A fitter changes a three-phase motor between 380 V (star) and 220 V (delta) by moving three identical links by hand on its terminal board, so 7,500 links are needed a year for 2,500 motors. The board has six M4 brass studs in two rows of three, 18 mm apart both along and across the rows; in star the links lie along one row, with the spare one stored on top, and in delta each joins a stud to the one opposite. Each link carries up to 2 A at full load in a closed but possibly damp box, under a 9 mm washer and a brass nut, and up to three thicknesses share a stud that has 8.5 mm of thread free, of which washer and nut take 3.7 mm.

One link has to serve both connections, and the studs' equal 18 mm spacing allows it: a straight strip with two holes 18 mm apart fits along a row or across.

I cut it by laser from 0.76 mm brass C260. Brass conducts well, doesn't rust in a damp box and matches the studs and nuts. The flat outline needs no press tool, and tumbling takes off burrs that would hold the contact faces apart.

The strip is 9 mm wide with round ends, so the 9 mm washer bears on its full width. Parallel links then keep 9 mm of air between them. Beside a hole (9 - 4.6) x 0.76 = 3.3 mm² of brass is left, and 2 A gives only 0.6 A/mm².

Three thicknesses, washer and nut take 6 mm of the 8.5 mm of thread, so the nut engages fully. The 4.6 mm holes clear the M4 studs by 0.3 mm all round, so links drop on by hand.

The part in OpenSCAD (millimetres):

```openscad
// Terminal link. Three join W2, U2 and V2 in star for 380 V; laid across the rows they give delta for 220 V.

$fn = 96;

POST_PITCH = 18;
LINK_W = 9;
LINK_T = 0.76;
LINK_HOLE = 4.6;

module at_posts() {
    for (y = [-POST_PITCH / 2, POST_PITCH / 2])
        translate([0, y]) children();
}

linear_extrude(LINK_T)
    difference() {
        hull() at_posts() circle(d = LINK_W);
        at_posts() circle(d = LINK_HOLE);
    }
```
